Please design the contact that links a sensor's circuit board to the harness plug. There are three in each sensor, 60,000 a year in all.

Heights are from the board's top face. The board is 0.8 mm thick with a 1.6 mm plated hole, and a ceramic disc lies 1.6 mm below it. A moulded plastic floor surrounds the contact from 1.9 to 3.86 mm. Above the floor the plug needs a blade 1.5 mm wide, 0.8 mm thick and 9 mm long. The nearest contact stands 4.16 mm away, edge toward edge.

The plug is pushed on and pulled off by hand. None of that force may reach the solder joint.

The blade fixes the thickness at 0.8 mm, so the whole contact is a flat blank from strip of that gauge. C260 brass blanks well and conducts well enough for a signal. Tumbling takes off the burrs, and tin plating helps both solder and plug.

Push and pull are taken in the plastic floor by wings, 3 mm across and 0.8 mm high. They lie midway in it, with 0.58 mm of plastic above and below, and clear the next contact's wings by about 1.2 mm.

Below them a 2 mm wide shoulder stands on the board. The 1.2 mm tail has a diagonal of 1.44 mm, which enters the 1.6 mm hole. It is 1.4 mm long, so 0.6 mm shows beneath for solder and 1 mm stays clear of the ceramic. The blade narrows to 0.8 mm over its last millimetre to find the plug's contact.

The model, in FreeCAD:

```python
"""Terminal."""

import FreeCAD as App
import Part
from FreeCAD import Vector

CUP_H = 13.3
RIM_T = 0.7
FLOOR_Z = 1.7
RECESS_DEPTH = 1.15
BASE_T = 3
DIAPHRAGM_T = 0.45
GAP = 0.02
ELECTRODE_T = 0.01
BOARD_T = 0.8
BOARD_LIFT = 1.6  # the board hangs on the terminals, clear of the ceramic disc
BLADE_W = 1.5
BLADE_T = 0.8
BLADE_L = 9
POINT_W = 0.8
POINT_L = 1
SHOULDER_W, TAIL_W, TAIL_L = 2, 1.2, 1.4
WING_W, WING_H = 3, 0.8  # moulded into the socket's floor, they take the plug's push and pull
SKIRT_H = 4.3
CELL_Z = FLOOR_Z + RECESS_DEPTH
GLASS_T = GAP + 2 * ELECTRODE_T
BASE_Z = CELL_Z + DIAPHRAGM_T + GLASS_T
CONNECTOR_Z = BASE_Z + BASE_T
BOARD_TOP = BOARD_LIFT + BOARD_T
FLANGE_H = CUP_H - RIM_T - CONNECTOR_Z


def terminal_edge():
    """One edge of the terminal, by tail, shoulder, wing and blade to its point, as (half width, height)."""
    wing, point = (SKIRT_H + FLANGE_H - WING_H) / 2 - BOARD_TOP, FLANGE_H + BLADE_L - BOARD_TOP
    return [(TAIL_W / 2, -TAIL_L), (TAIL_W / 2, 0), (SHOULDER_W / 2, 0), (SHOULDER_W / 2, wing), (WING_W / 2, wing),
            (WING_W / 2, wing + WING_H), (BLADE_W / 2, wing + WING_H), (BLADE_W / 2, point - POINT_L), (POINT_W / 2, point)]


edge = terminal_edge()
outline = edge + [(-w, z) for w, z in reversed(edge)]
points = [Vector(-BLADE_T / 2, w, z) for w, z in outline]
terminal = Part.Face(Part.makePolygon(points + points[:1])).extrude(Vector(BLADE_T, 0, 0))

result = terminal
Part.show(result)
```
